- A fixed, slim arm on each side of a robot's torso. It has no joints, and it covers the upright joint between the torso's halves.
- Datum: a point on that joint where the torso's radius is 214 mm. The torso is a cone that narrows upward by 7.4°, and its rim is 289 mm up the flank.
- The torso has 4.5 mm holes at 40 and 200 mm up the flank, 14 mm to each side of the joint. They are reached from inside, through a backing that ends 7.5 mm under the torso's surface.
- At the datum a separate coloured tip continues the shape downward, standing 21.5 mm proud. Its end wall carries a small gate stub at the foot, 20 mm to the right of the joint, seen from outside.
- People will pull on it: 130 N.
- Rain, sun; painted white. It is bedded on the torso in polyurethane, which keeps water from the screw holes.
- 300 a year, one part for both sides.

At 300 a year, with hidden screw bosses and a visible skin, a moulding pays. One tool is enough, because the part turned half round fits the other side. It is ABS, which takes paint well.

The arm is a shell with 2.4 mm walls, which thicken to about 2.8 mm at the long edges. It is open towards the torso, so it draws straight off its core. It is about 282 mm long and 164 mm wide and stands up to 25.5 mm proud. Its back edge follows the cone with 0.1 mm to spare, which the polyurethane fills.

Four bosses meet the torso's holes. Their cores taper from 2.8 to 2.5 mm for 3.5 mm thread-forming screws, driven from inside so that none shows. A 130 N pull at the arm's upper end puts about 100 N on each of the upper two.

The end wall at the tip has 0.6° of draft and a 1.2 mm fillet inside. Its own gate is cut on a small flat at the foot. On the other side a shallow relief, 14 mm wide, clears the tip's gate stub, so the seam stays narrow: 0.3 mm at the long edges and, through the draft of both end walls, 1.1 mm at the crown.

CAD program (CadQuery, mm):

```python
"""Arm."""

import math
import cadquery as cq

SEAM = 2
BAND_TOP = 709
TORSO_R = 233
TORSO_LEAN = 7.4
TORSO_TOP = 1144
ARM_Z, ARM_SUNK, ARM_FLAT, ARM_WALL, ARM_GAP = 857, 20, 1.8, 2.4, 0.1  # ARM_Z: the seam between arm and tip
ARM_ROWS = [(-143, -6), (-138, 2), (-128, 8), (-105, 13), (-55, 18), (0, 21.5), (80, 24), (165, 25.5), (225, 22), (258, 14), (277, 5), (288, -6)]  # along the torso, height above it
ARM_BOSSES = (40, 200)
BOSS_SPAN = 28
ARM_FILLET = 1.2  # inside the end walls
GATE_Y, GATE_PAD = 20, (0.15, 9, 1.5)  # a flat at the foot of each end wall, where its gate is cut: distance from the seam, width and height
RELIEF, RELIEF_DRAFT = (0.8, 14, 3), 3  # the end wall across the seam is sunk there: likewise
DOWN = (0, 0, -1)
SIDES = (1, -1)  # the two sides of the torso's joint
TORSO_Z = BAND_TOP + SEAM


def sin(a):
    return math.sin(math.radians(a))


def cos(a):
    return math.cos(math.radians(a))


def tan(a):
    return math.tan(math.radians(a))


def torso_radius(z):
    return TORSO_R - (z - TORSO_Z) * tan(TORSO_LEAN)


def torso_skin(inset=0):
    """A cone that narrows upward; its seam lies at +x."""
    z0, z1 = TORSO_Z - 50, TORSO_TOP + 95
    low, high = (torso_radius(z) - inset / cos(TORSO_LEAN) for z in (z0, z1))
    return cq.Solid.makeCone(low, high, z1 - z0, cq.Vector(0, 0, z0))


def arm_skin(inset=0):
    """An arm and its tip as one pod, half sunk into the torso: x runs up along the torso, z outward."""
    points = [(x, -ARM_SUNK - h) for x, h in ARM_ROWS]
    if inset:
        curve = cq.Edge.makeSpline([cq.Vector(x, y, 0) for x, y in points])
        moved = [curve.positionAt(k / 90) + cq.Vector(0, 0, inset).cross(curve.tangentAt(k / 90)) for k in range(91)]
        points = [(p.x, p.y) for p in moved]
    pod = (
        cq.Workplane("XZ")
        .spline(points)
        .lineTo(points[-1][0], 0)
        .lineTo(points[0][0], 0)
        .close()
        .revolve(360, (0, 0, 0), (1, 0, 0))
    )
    wide = ARM_FLAT + 0.016 * inset
    squash = cq.Matrix([[1, 0, 0, 0], [0, wide, 0, 0], [0, 0, 1, -ARM_SUNK]])
    return cq.Workplane(obj=pod.val().transformGeometry(squash))


TURNED = cq.Location(cq.Vector(0, 0, 0), cq.Vector(0, 0, 1), 180)
ARM = cq.Plane(
    origin=(torso_radius(ARM_Z), 0, ARM_Z),
    xDir=(-sin(TORSO_LEAN), 0, cos(TORSO_LEAN)),
    normal=(cos(TORSO_LEAN), 0, sin(TORSO_LEAN)),
)


def arm_seat(inset=-ARM_GAP):
    """The torso as the arm's frame sees it."""
    return ARM.toLocalCoords(torso_skin(inset).moved(TURNED))


def arm_body(inset=0):
    """The pod above the seam, whose end wall has 0.6 degrees of draft."""
    above = (
        cq.Workplane("XY")
        .box(400, 300, 200)
        .translate((200 + 0.2 + inset, 0, 0))
        .rotate((0, 0, 0), (0, 1, 0), 0.6)
        .translate((0, 0, -ARM_SUNK / 2))
    )
    body = arm_skin(inset).intersect(above)
    if inset:
        return body.faces("<X").edges().fillet(ARM_FILLET)
    start, wide, high = GATE_PAD
    pad = cq.Workplane("XY", origin=(start + 1, GATE_Y, -3)).box(2, wide, high + 3, centered=(True, True, False))
    return body.union(pad)


def gate_relief():
    """A drafted pad that sinks the foot of the end wall, where the gate's vestige on the piece across the seam lies."""
    deep, wide, high = RELIEF
    plan = cq.Sketch().rect(deep + wide, wide).vertices().fillet(1)
    top = cq.Plane(origin=((deep - wide) / 2, -GATE_Y, high), xDir=(1, 0, 0), normal=DOWN)
    return cq.Workplane(top).placeSketch(plan).extrude(3 * high, taper=-RELIEF_DRAFT)


def arm_room():
    """The hollow in an arm, round its cored screw bosses."""
    room = arm_body(ARM_WALL)
    pod = arm_skin().val()
    for x in ARM_BOSSES:
        upright = cq.Edge.makeLine(cq.Vector(x, 0, 0), cq.Vector(x, 0, 60))
        high = upright.intersect(pod).Edges()[0].Length()
        for s in SIDES:
            y = s * BOSS_SPAN / 2
            room = room.cut(cq.Workplane(obj=cq.Solid.makeCone(3.2, 3.8, 45, cq.Vector(x, y, -5))))
            room = room.union(cq.Workplane(obj=cq.Solid.makeCone(1.45, 1.25, round(high) + 2, cq.Vector(x, y, -6))))
    for x in ARM_BOSSES:
        room = room.union(cq.Workplane("XY", origin=(x, 0, -6)).box(BOSS_SPAN, 2 * BOSS_SPAN, 4))
    return room


result = (
    arm_body()
    .cut(cq.Workplane(obj=arm_seat()))
    .cut(arm_room())
    .cut(gate_relief())
)
```
